Grip surface wanted for the lowest segment of a robot finger. The datum is the knuckle axis on the finger's centre plane, finger straight.

The segment is 18 mm wide. It offers two lands to bond to, 3.5 mm forward of the axis, from 15.5 to 35 mm up and from 4.6 to 9 mm either side (above 31.5 mm up, only from 6.7 mm). Links move in the open channel between them and need it clear to 8.6 mm forward. Below, the segment has a ledge that slopes from 15.5 mm up at the lands to 14.3 mm up at 9 mm forward. Above, its cheeks slope from 35 mm up at the lands to 36.2 mm up at 5.5 mm forward. Between the cheeks turns the next segment's round knuckle, 7.4 mm in radius, about an axis 1.5 mm forward and 42 mm up.

With the finger curled, the next segment fills everything above a line from 6.5 mm forward, 36.2 mm up, to 10.7 mm forward, 31.2 mm up. Folded onto the palm, the finger has 11 mm of room in front of its axis. A grip can press here with 155 N. Hands get oily. 2,000 a year.

The pad has to grip, close the channel and keep off the links. I mould it in NBR, which stands oil, round a steel lining, and bond it to the two lands. The pad's back edges are rounded, so it touches each land on 69 mm²: 61 mm² of rubber and 8 mm² of the lining's foot. If the rubber bore all 155 N, it would see 155/(2 × 61 mm²) = 1.3 MPa, which it takes. If the feet did, they would press with 155/(2 × 8.3 mm²) = 9.3 MPa, which is little for a metal land.

It is a saddle: solid over the lands, with a pocket 9.2 mm wide over the channel and a 1.4 mm roof in front of it, 0.8 mm of rubber on 0.6 mm of steel. The front lies 10.2 mm from the axis, so 0.8 mm is left when the finger folds onto the palm. The front corners are rounded to 5 mm.

The lining keeps the roof off the links. With the finger fully curled they reach 8.6 mm forward, and a grip of 155 N puts some 0.5 MPa on the front. Bare rubber 1.6 mm thick would sag by millimetres over the 9.2 mm pocket and rub on them. So the pocket ends 8.8 mm forward, and its lining is a U of half-hard 301 stainless strip, 0.6 mm thick, from 14.9 to 31 mm up, primed and moulded in with its legs standing on the lands. It starts that low because the links come closest at the pad's lower end. The lower edges of its legs slant to 17.2 mm up at the lands, to stay inside the pad's rounded back edge. With all 155 N on the middle of its 9.8 mm span, the strip carries 155 × 9.8/4 = 380 N mm. That is 380/(16.1 × 0.6²/6) = 393 MPa, where it yields at about 760 MPa, and it sags 0.05 mm of the 0.2 mm between it and the links. In front of it 0.8 mm of rubber is left, and 0.55 mm under the grooves. The program draws the pad as it leaves the mould, rubber and lining in one body. The strip is bent to a radius of 1.5 mm inside, and the slant of its legs starts 9 mm forward.

The upper end slopes along the line of the curled neighbour and keeps 0.6 to 0.8 mm off it. The lower end slopes to follow the ledge.

Grooves across the finger, 0.6 mm wide, 0.25 mm deep and 1.5 mm apart, give the surface bite. They are shallow enough to pull out of the mould.

CAD program (build123d, mm):

```python
"""First pad."""

import cmath
import math
from build123d import *

HALF = 9
CHANNEL = 4.6
RIB_PITCH = 1.5
GROOVE = 0.6
GROOVE_DEPTH = 0.25
CUT, KEEP = Mode.SUBTRACT, Mode.INTERSECT


def outline(*corners):
    """A face through corners (u, v) or (u, v, corner radius)."""
    spots, edges, ends = [complex(*c[:2]) for c in corners], [], []
    flat = lambda p: (p.real, p.imag)
    for k, (corner, p) in enumerate(zip(corners, spots)):
        a, b = ((q - p) / abs(q - p) for q in (spots[k - 1], spots[(k + 1) % len(spots)]))
        radius, half = corner[2] if len(corner) > 2 else 0, abs(cmath.phase(a / b)) / 2
        ends.append([p + way * radius / math.tan(half) for way in (a, b)])
        if radius:
            crown = p + (a + b) / abs(a + b) * radius * (1 / math.sin(half) - 1)
            edges.append(Edge.make_three_point_arc(flat(ends[-1][0]), flat(crown), flat(ends[-1][1])))
    edges += [Edge.make_line(flat(ends[k - 1][1]), flat(ends[k][0])) for k in range(len(ends)) if abs(ends[k - 1][1] - ends[k][0]) > 1e-6]
    return Face(Wire(edges))


def block(u0, u1, v0, v1, radius=0):
    return outline((u0, v0, radius), (u1, v0, radius), (u1, v1, radius), (u0, v1, radius))


def along_x(face, x0, x1, mode=Mode.ADD):
    """Extrudes a face drawn in y and z."""
    return extrude(Plane.YZ.offset(x0) * face, x1 - x0, dir=(1, 0, 0), mode=mode)


def along_z(face, z0, z1, mode=Mode.ADD):
    """Extrudes a face drawn in x and y."""
    return extrude(Plane.XY.offset(z0) * face, z1 - z0, dir=(0, 0, 1), mode=mode)


def rib_grooves(z0, z1):
    count = int((z1 - z0) / RIB_PITCH) + 1
    return Sketch([block(-20, 20, z, z + GROOVE) for z in (z0 + k * RIB_PITCH for k in range(count))])


half = HALF
side = [(-10.2, 14.3), (-3.5, 15.75, 1.7), (-3.5, 34.5, 1.7), (-5.9, 35.7), (-10.2, 30.8)]
channel = CHANNEL
wall = 1.4  # 0.8 of rubber on the moulded-in steel lining of 0.6

front, low, high = min(c[0] for c in side), min(c[1] for c in side), max(c[1] for c in side)
with BuildPart() as grooves:
    along_x(rib_grooves(low + 1.6, high - 2), -15, 15)
    along_z(block(GROOVE_DEPTH - half, half - GROOVE_DEPTH, front + GROOVE_DEPTH, 15, 5 - GROOVE_DEPTH), low, high, CUT)
with BuildPart() as pad:  # rubber and lining in one
    along_z(block(-half, half, front, 15, 5), low - 1, high + 1)
    along_x(outline(*side), -15, 15, KEEP)
    add(grooves.part, mode=CUT)
    along_z(block(-channel, channel, front + wall, 15, 1.5), low, high, CUT)

result = pad.part
```
